In a camera drive, a small board with push switches is screwed to the inside of a plastic side panel, and this part must back up the board and tie the panel to the metal case. From the board's back face and the case's floor, two countersunk 2 mm screws pass through the part and the board at y -33 and 18, 11.5 mm up; two M2.5 screws come up through the floor at y ±7, 6.9 mm behind the board, and need threads here. Another board lies 5 mm above the floor, starting 2.4 mm behind the first. A hard thumb pushes with 30 N at the screws' height, on keys at y -23, -12.8 and 6.6; 2,000 a year.

The part has to stand up behind one board and reach under another, so it is an angle: laser-cut from stainless 304 and bent once.

Two limits fix the sheet at 1.9 mm. Only 2.4 mm is free between the boards, so the upright leg keeps 0.5 mm clear. And the foot must hold M2.5 threads, of which 1.9 mm gives four turns without a nut.

A cross bar 58 mm long and 10 mm high reaches both board screws and backs the board along that length. Its holes are countersunk, so the heads don't stand out towards the second board. Below it the leg and foot narrow to 24 mm, enough for the two floor screws.

A 30 N push acts about 10.5 mm above the foot. In a 24 x 1.9 mm section that bends the sheet at 22 MPa. The bar is stressed more: the key at y -23 lies 11 mm beyond the leg, and 30 N x 11 mm on a 10 x 1.9 mm section makes 55 MPa, still far below the 205 MPa or so at which 304 yields. At that key the bar bends by about 0.01 mm, the leg's twist adds 0.02 mm, and the bending of leg and foot 0.015 mm. That is about 0.05 mm in all, so the switches feel firm. The inside bend radius equals the sheet's thickness.

The model, in CadQuery:

```python
"""Key bracket. The board's back face is at x = -34.4 and the case's floor at z = 10.5; +x leads away from the board."""

import cadquery as cq

floor_z = 10.5
clear = {2: 2.2, 2.5: 2.9, 3: 3.4, 4: 4.5, 6: 6.6}
sunk_head = 2.24  # ISO 10642 head, in screw diameters
panel_z = 22
board_t = 1.6
key_board_x = -36
key_screws_y = (-33, 18)
key_bracket_t, key_bracket_y, key_bracket_z, key_foot_y, key_foot_x = 1.9, (-36.5, 21.5), (17, 27), (-12, 12), -22.5
key_foot_screws = [(-27.5, -7), (-27.5, 7)]

key_bracket_x, key_bend_r = key_board_x + board_t, key_bracket_t

x, t = key_bracket_x, key_bracket_t
section = [(x, key_bracket_z[1]), (x, floor_z), (key_foot_x, floor_z), (key_foot_x, floor_z + t), (x + t, floor_z + t), (x + t, key_bracket_z[1])]

foot = (
    cq.Workplane("XZ", origin=(0, key_foot_y[1], 0))
    .polyline(section)
    .close()
    .extrude(key_foot_y[1] - key_foot_y[0])
    .edges("|Y")
    .edges(cq.selectors.NearestToPointSelector((x + t, 0, floor_z + t)))
    .fillet(key_bend_r)
    .edges("|Y")
    .edges(cq.selectors.NearestToPointSelector((x, 0, floor_z)))
    .fillet(key_bend_r + t)
)

plate = (
    cq.Workplane("XY", origin=(x, key_bracket_y[0], key_bracket_z[0]))
    .box(t, key_bracket_y[1] - key_bracket_y[0], key_bracket_z[1] - key_bracket_z[0], centered=False)
    .edges("|X")
    .fillet(2)
)

result = (
    foot.union(plate)
    .copyWorkplane(cq.Workplane("YZ", origin=(x + t, 0, 0)))
    .pushPoints([(y, panel_z) for y in key_screws_y])
    .cskHole(clear[2], 2 * sunk_head, 90)
    .copyWorkplane(cq.Workplane("XY", origin=(0, 0, floor_z + t)))
    .pushPoints(key_foot_screws)
    .hole(2.5)
)
```
